Two beams span the bottom of a seabed lander and carry an insulating plate, from which a 43 kg ballast slab hangs.

Position y is measured from mid-span, and x from the lander's middle.

- The ends meet the inner faces of two side rails at y = ±282. The rails' top flanges overhang there, with their undersides level with the plate's underside.
- The plate rests on top. M8 bolts pass down through it at y = ±125 and ±220, all at x = 82.
- Spacers for the ballast bear against the underside at y = ±125.
- A hard landing pulls the plate down with 1.9 kN, shared by both beams.
- The feet's side flanges, 3 mm thick, end 41 mm below the plate at x = 102, near both ends, and join the beams.
- The space inboard of x = 30 must stay open for the ballast's eye and hook.
- Non-magnetic; a year in sea water.
- 24 a year.

Each beam takes 950 N. It needs a flat top for the plate, and a flange thin enough for a bolt with a spacer under it. I use titanium angle, 40 × 40 × 3 mm, with the heel at x = 103. One leg comes down to just above the feet's flanges, for the weld; the other points inboard to x = 63. The line of holes is 21 mm from the heel.

At worst the plate presses on the middle of the span: 950 N × 564 mm/4 = 134 N·m. With a modulus of 1,240 mm³ the stress is 108 MPa, against a yield of 275 MPa. The load acts beside the heel and would roll a lone angle, but the plate ties both beams together.

The bar is sawn to 564 mm to fit between the rails, then welded and drilled. The four holes are symmetrical, so one piece serves both sides.

The model, in CadQuery:

```python
"""Lower cross member. Its origin is the heel's top outer corner at mid-span; x runs along the beam, y down and z inboard."""

import cadquery as cq

ANGLE, ANGLE_T = 40, 3
FRAME_W = 570
GAUGE = 21  # from the heel of an angle to its line of holes
CROSS_L = FRAME_W - 2 * ANGLE_T
PLATE_BOLT_Y = 220
SEAT_Y = 125
CLEAR = {4: 4.5, 5: 5.5, 6: 6.6, 8: 9, 10: 11}

LOWER_CROSS_TOP_HOLES = [(side * y, GAUGE) for side in (-1, 1) for y in (SEAT_Y, PLATE_BOLT_Y)]

bar = (
    cq.Workplane("YZ")
    .polyline([(0, 0), (ANGLE, 0), (ANGLE, ANGLE_T), (ANGLE_T, ANGLE_T), (ANGLE_T, ANGLE), (0, ANGLE)])
    .close()
    .extrude(CROSS_L / 2, both=True)
)
holes = cq.Workplane("XZ").pushPoints(LOWER_CROSS_TOP_HOLES).circle(CLEAR[8] / 2).extrude(-ANGLE_T)

result = bar.cut(holes)
```
